Where a conveyor belt runs onto its tail drum, it can draw in a hand. This guard shuts the conveyor's tail from below and behind. Positions are x/height in mm; x runs rearward.
- It fits between two upright side plates, 1,320 mm apart. Their lower edge is at height 410 and their rear edge at x 2950.
- Drum axis 2640/620, adjustable 30 forward and 125 rearward. Radius over the belt: 172 mm.
- The returning belt is 1,050 mm wide and weighs 12.5 kg/m. Its underside is at height 448. It runs rearward and meets the drum below its axis. The last roller under it, 108 mm thick, is at x 1040; from there to the drum it hangs free.
- The front end stays open for the belt, but no hand may get from there to the drum.
- Fines and water must drain, and fingers must not reach the belt through the drains.
- Above height 878 another cover takes over.
- Outdoors, in wet dust. 40 a year.

One sheet can wrap the drum from below and behind: 3 mm S235, laser cut, bent four times and welded between the side plates. It lies 3 mm inside their edges, which leaves a ledge for the weld.

The floor runs forward to x 1110, just behind the roller, and ends in a lip that rises to 444, 4 mm under the belt if that hangs straight. A hand can't pass that gap, but an arm can pass beside the belt, where (1,320 − 1,050) / 2 = 135 mm are open on each side. With the drum fully forward, the nip is 2,610 − 1,110 = 1,500 mm away, beyond an arm's reach. A floor that ended at x 1750 would leave 860 mm, and ISO 13857 accepts 850 mm only for openings up to 120 mm.

The belt also sags. At a pull of 5 kN it hangs 123 N/m x 0.07 m x 1.53 m / (2 x 5,000 N) = 0.001 m lower at the lip, which leaves 3 mm. At x 1750 it would hang 123 N/m x 0.71 m x 0.89 m / (2 x 5,000 N) = 0.008 m lower, and rub on the lip.

The rear wall's inner face is at x 2944. With the drum fully back, the belt reaches 2640 + 125 + 172 = 2937, so 7 mm remain.

A closed floor would fill with wet fines until they rubbed on the belt. So it has 65 slots of 260 x 8 mm. The belt is 35 mm above the floor's outer face, and 27 mm where it sags most, farther than a fingertip gets through 8 mm.

CAD program (CadQuery, mm):

```python
"""Tail guard."""

import cadquery as cq


def grid(us, vs):
    return [(u, v) for u in us for v in vs]


def row(first, step, count):
    return [first + step * k for k in range(count)]


BEND_RADIUS = 2  # inside, in thicknesses
CONVEYOR_HALF = 660
TAIL_GUARD_SECTION = [(1110, 444), (1110, 413), (2810, 413), (2947, 482), (2947, 807), (2825, 878)]  # its lip stands 4 under the belt, just behind the last roller and 1500 or more ahead of the nip
TAIL_DRAIN, TAIL_DRAINS = (260, 8), grid(row(1280, 330, 5), row(-600, 100, 13))  # fines and water fall through
TAIL_GUARD_T = 3


def inner_face(line, thickness):
    """The corners of a bent sheet's other face, to the left of the line."""
    points = [cq.Vector(*p) for p in line]
    ways = [(b - a).normalized() for a, b in zip(points, points[1:])]
    back = []
    for point, come, go in zip(points, ways[:1] + ways, ways + ways[-1:]):
        across = point + cq.Vector(-come.y - go.y, come.x + go.x) * (thickness / (1 + come.dot(go)))
        back.append((across.x, across.y))
    return back


def round_bends(body, corners, radius):
    """Rounds the edges that run along Y through the corners (x, z)."""
    edges = [body.edges(cq.selectors.NearestToPointSelector((x, 0, z))).val() for x, z in corners]
    return body.newObject(edges).fillet(radius)


inside = inner_face(TAIL_GUARD_SECTION, TAIL_GUARD_T)

part = (
    cq.Workplane("XZ")
    .polyline(TAIL_GUARD_SECTION + inside[::-1])
    .close()
    .extrude(CONVEYOR_HALF, both=True)
)
part = round_bends(part, inside[1:-1], TAIL_GUARD_T * BEND_RADIUS)
part = round_bends(part, TAIL_GUARD_SECTION[1:-1], TAIL_GUARD_T * (BEND_RADIUS + 1))

drains = (
    cq.Workplane("XY", origin=(0, 0, TAIL_GUARD_SECTION[1][1]))
    .pushPoints(TAIL_DRAINS)
    .slot2D(*TAIL_DRAIN)
    .extrude(TAIL_GUARD_T)
)

result = part.cut(drains)
```
